A pipe inspection crawler runs on four rubber-tyred wheels that crews change at the roadside. This part joins the tyre to the axle. Distances count outward from the axle's end face.

- Axle: end face 15.6 mm across, with a hexagon socket 10 mm across flats and 4.3 deep, and an M6 thread behind it.
- Wheel bolt: M6, tightened to 6 N m (about 6.7 kN), on a 10 mm washer.
- Bearing boss on the hull: 29 mm diameter, from -10 to -1, bevelled by 2 at the outer end. It stands still, and the axle seals lie inside it. Grit must be kept from them.
- Tyre: NBR, moulded on, 130 mm outside. Its inner side lies at -2.5, and it is 12 mm wide at most.
- Torque 2.5 N m at peak; 40 N at the tread, in any direction.
- Gritty sewage.
- 480 a year.

The hub must centre on a small end face, drive without slip and hold rubber for years. I turn it from 6061 and mill the hexagon and holes; it is anodised against sewage.

A hexagon stub 4 mm long carries the torque, so the bolt only clamps. Its 6.7 kN on about 100 mm² of end face is 67 MPa, and on the 46 mm² under the washer about 145 MPa, both within the alloy. The hub would start to lift at about 290 N sideways at the tread, against 40 N asked.

A skirt of 34 mm outside reaches back over the boss and laps it by 6 mm. Over the 4 mm before the boss's bevel the gap is 0.4 mm all round, so grit has a long narrow way to the seals.

The disc is 106 mm across, 4 mm thick at the rim and 6.5 mm where it meets the 62 mm centre. Bond alone could peel, so the rubber also fills a groove 2.5 mm deep in the rim and eight blind 8 mm holes.

The part in OpenSCAD (millimetres):

```openscad
/*
Hub. What the rubber covers is blasted and primed before moulding.

z points outward from the disc's inner side, which lies at -2.5 from the axle's end face.
*/

$fn = 192;
eps = 0.01;

LEAD = 0.3;  // lead-in of bores and shaft ends
CLEAR = 6.4;  // M6
WHEEL_X = 41.5;
HUB_INNER_D = 106;
HUB_OUTER_D = 62;
HUB_W = 11;
HUB_RIM = 4;  // under the rubber
HUB_WEB = 6.5;
// the rubber fills a groove in the rim and a ring of blind holes (diameter, floor)
RIM_GROOVE = [1.5, 2.5];
RUBBER_KEYS = [8, 42];
RUBBER_KEY = [8, 1.5];
HUB_SKIRT = [34, 4.5];  // laps the side plate's boss by 6, and keeps grit off the seals
SKIRT_GAP = 0.4;
BOSS_D = 29;
SEAT_AF = 10;
SEAT_L = 4;
SEAT_R = 1;
AXLE_END = 44;  // from the crawler's middle to the axle's end face; WHEEL_X goes to the disc's inner side

HUB_RECESS = [BOSS_D + 2 * SKIRT_GAP, AXLE_END - WHEEL_X];
HUB_OUTLINE = [
    [HUB_INNER_D / 2, 0],
    [HUB_INNER_D / 2, HUB_RIM],
    [HUB_OUTER_D / 2, HUB_WEB],
    [HUB_OUTER_D / 2, HUB_W]
];
SKIRT_OUTLINE = [
    [HUB_SKIRT[0] / 2 - LEAD, -HUB_SKIRT[1]],
    [HUB_SKIRT[0] / 2, LEAD - HUB_SKIRT[1]],
    [HUB_SKIRT[0] / 2, 0]
];

module body() {
    rotate_extrude()
        polygon(concat([[0, -HUB_SKIRT[1]]], SKIRT_OUTLINE, HUB_OUTLINE, [[0, HUB_W]]));
}

module rim_groove() {
    wide = RIM_GROOVE[0];
    deep = RIM_GROOVE[1];
    rim = HUB_INNER_D / 2;
    translate([0, 0, (HUB_RIM - wide) / 2])
        rotate_extrude()
            translate([rim - deep, 0])
                square([2 * deep, wide]);
}

module rubber_keys() {
    for (k = [0 : RUBBER_KEYS[0] - 1])
        rotate([0, 0, 360 * k / RUBBER_KEYS[0]])
            translate([RUBBER_KEYS[1], 0, RUBBER_KEY[1]])
                cylinder(d = RUBBER_KEY[0], h = HUB_W);
}

module recess() {
    translate([0, 0, -HUB_SKIRT[1] - eps])
        cylinder(d = HUB_RECESS[0], h = HUB_RECESS[1] + HUB_SKIRT[1] + eps);
}

// hexagon with rounded corners, chamfered at its free end
module seat() {
    translate([0, 0, HUB_RECESS[1] - SEAT_L])
        hull()
            for (a = [0 : 60 : 300])
                rotate([0, 0, a])
                    translate([(SEAT_AF / 2 - SEAT_R) / cos(30), 0, 0]) {
                        cylinder(r1 = SEAT_R - LEAD, r2 = SEAT_R, h = LEAD);
                        translate([0, 0, LEAD])
                            cylinder(r = SEAT_R, h = SEAT_L - LEAD + eps);
                    }
}

difference() {
    union() {
        difference() {
            body();
            rim_groove();
            rubber_keys();
            recess();
        }
        seat();
    }
    translate([0, 0, -HUB_SKIRT[1]])
        cylinder(d = CLEAR, h = HUB_SKIRT[1] + HUB_W + eps);
}
```
